Between the AUV's thruster motor and its gearhead goes one plate that carries both and closes both housings. Twelve a year.

Measure along the shaft from the face on which the motor housing seats, with the motor side positive. The motor housing is 68 mm outside and 52 in the bore. The shaft's rear bearing (8 × 16 × 5) lies from +1 to +6 mm; its outer ring must slide, since a 20 N spring washer loads it. The gearhead's face is at −10 mm, with a pilot 26 mm in diameter and 2 high, and four M3 threads 8 deep, evenly spaced on radius 16.5. Its housing is 68 mm outside and 46 in the bore. Four M4 screws on radius 30 run through the whole stack.

Both sides are full of oil, kept up to 34 kPa above the sea outside, and must share it. The gearhead is open to the oil, which passes through it. The gearhead twists back with 10 N m at most.

What matters is that motor shaft and gearhead share one axis, so every seat is turned on this one piece, in two chuckings. It is 6061, anodised like the housings it joins.

A 4 mm flange of 68 mm is clamped between the housings. A spigot stands 6 mm into each bore, 0.03 mm under it on the radius. Each has a groove for a 1.5 mm O-ring, 1.25 mm from groove floor to bore, which squeezes the ring by 17%.

The bearing's seat is 0.01 mm over size in diameter, so the ring slides. The gearhead's pilot enters a recess 2.5 mm deep. Its four M3 screws come from the motor side, sunk 6 mm, and 10 mm of plate leaves 6 mm of thread for an M3 × 16. At 10 N m each carries 10,000 / 16.5 / 4 = 150 N across.

A 3 mm hole beside the bearing lets the oil pass.

The part in build123d (millimetres):

```python
"""Interface plate. X runs along the shaft, motor side positive; the face on which the motor housing seats, the brief's zero, is at x = -10."""

import math
from functools import cache
from typing import NamedTuple
from build123d import *

X = Vector(1, 0, 0)
Y = Vector(0, 1, 0)
MOTOR_R = 34
MOTOR_X = (-10, 38)
MOTOR_SCREW_R = 30
SLIDING = 0.005
PLATE_X, MOTOR_BEARING_X = (-20, -14, -4), (-9, 28)
GEARHEAD_SCREW_R = 16.5
METRIC = {3: (0.5, 3.4, 5.5, 2.5), 4: (0.7, 4.5, 7, 3), 5: (0.8, 5.5, 8.5, 4), 6: (1, 6.6, 10, 5), 8: (1.25, 9, 13, 6), 10: (1.5, 11, 16, 8)}


def polar(r, angle):
    return r * math.cos(math.radians(angle)), r * math.sin(math.radians(angle))


def around(r, count, start=0):
    return [polar(r, start + 360 * k / count) for k in range(count)]


INTERFACE_SECTION = [(PLATE_X[2], 8 + SLIDING, -0.3), (PLATE_X[2], 25.97, -0.5), (MOTOR_X[0], 25.97), (MOTOR_X[0], MOTOR_R, -0.3), (PLATE_X[1], MOTOR_R, -0.3), (PLATE_X[1], 22.97), (PLATE_X[0], 22.97, -0.5), (PLATE_X[0], 13.02, -0.3), (PLATE_X[0] + 2.5, 13.02), (PLATE_X[0] + 2.5, 6.5), (MOTOR_BEARING_X[0], 6.5), (MOTOR_BEARING_X[0], 8 + SLIDING)]
INTERFACE_GROOVES = [(MOTOR_X[0] + 2, 2.1, 24.75), (PLATE_X[0] + 2, 2.1, 21.75)]


class Bore(NamedTuple):
    at: Vector
    along: Vector
    d: float
    depth: float
    thread: float = 0  # nominal size, tapped to thread_depth
    thread_depth: float = 0
    pitch: float = 0
    sink: float = 0
    counter: tuple = ()  # diameter, depth
    reamed: bool = False


def passing(at, along, m, depth, sunk=0, counter=0, washer=False):
    """A screw's clearance hole; sunk: how deep a countersunk head lies; counter: the depth of a counterbore."""
    return Bore(Vector(at), Vector(along), METRIC[m][1], depth, sink=round(2.24 * m + 2 * sunk, 2) if sunk else 0, counter=(2 * m + 1 if washer else METRIC[m][2] + 1, counter) if counter else ())


def plain(at, along, d, depth, reamed=False, counter=()):
    return Bore(Vector(at), Vector(along), d, depth, reamed=reamed, counter=counter)


MOTOR_SPOTS = around(MOTOR_SCREW_R, 4, 45)
GEARHEAD_SCREWS = [passing((PLATE_X[2], *p), -X, 3, PLATE_X[2] - PLATE_X[0], counter=6) for p in around(GEARHEAD_SCREW_R, 4)]
INTERFACE_HOLES = GEARHEAD_SCREWS + [passing((MOTOR_X[0], *p), -X, 4, MOTOR_X[0] - PLATE_X[1]) for p in MOTOR_SPOTS] + [plain((PLATE_X[2], *polar(10.5, 45)), -X, 3, PLATE_X[2] - PLATE_X[0])]


def aim(at, way):
    """The place at a point whose z points along way."""
    way = Vector(way)
    return Location(Plane(at, x_dir=Y if abs(way.X) > 0.99 else X - way * way.X, z_dir=way))


def outline(points, plane=Plane.XY):
    """The face inside a list of corners."""
    spots = [p for p in points if isinstance(p, tuple)]
    arcs = {sum(isinstance(p, tuple) for p in points[:k]) - 1: r for k, r in enumerate(points) if not isinstance(r, tuple)}
    with BuildSketch(plane) as sketch:
        with BuildLine():
            for k, (a, b) in enumerate(zip(spots, spots[1:] + spots[:1])):
                RadiusArc(a[:2], b[:2], arcs[k]) if k in arcs else Line(a[:2], b[:2])
        make_face()
        for x, y, size in (p for p in spots if len(p) == 3):
            corner = sketch.vertices().sort_by_distance((x, y, 0))[0]
            fillet(corner, size) if size > 0 else chamfer(corner, -size)
    return sketch.sketch


def turned(section, grooves=()):
    revolve(outline(section), Axis.X)
    for x, width, r in grooves:
        revolve(outline([(x, r), (x + width, r), (x + width, r + 10), (x, r + 10)]), Axis.X, mode=Mode.SUBTRACT)


@cache
def hole_shape(d, depth, thread, thread_depth, pitch, sink, counter, reamed):
    """What the drill, tap and counterbore take away, from 1 mm above the face."""
    if sink:
        mouth = [(sink / 2 + 1, 1), (d / 2, (d - sink) / 2)]
    elif counter:
        mouth = [(counter[0] / 2, 1), (counter[0] / 2, -counter[1]), (d / 2, -counter[1])]
    elif thread:
        mouth = [(thread / 2, 1), (thread / 2, -thread_depth), (d / 2, -thread_depth)]
    else:
        mouth = [(d / 2, 1)]
    with BuildPart() as hole:
        revolve(outline([(0, 1), *mouth, (d / 2, -depth), (0, -depth - 0.3 * d)], Plane.XZ), Axis.Z)
    return hole.part


def drilled(holes):
    add([aim(h.at, -h.along) * hole_shape(*h[2:]) for h in holes], mode=Mode.SUBTRACT)


section = INTERFACE_SECTION
grooves = INTERFACE_GROOVES
holes = INTERFACE_HOLES

with BuildPart() as piece:
    turned(section, grooves)
    if holes:
        drilled(holes)

result = piece.part
```
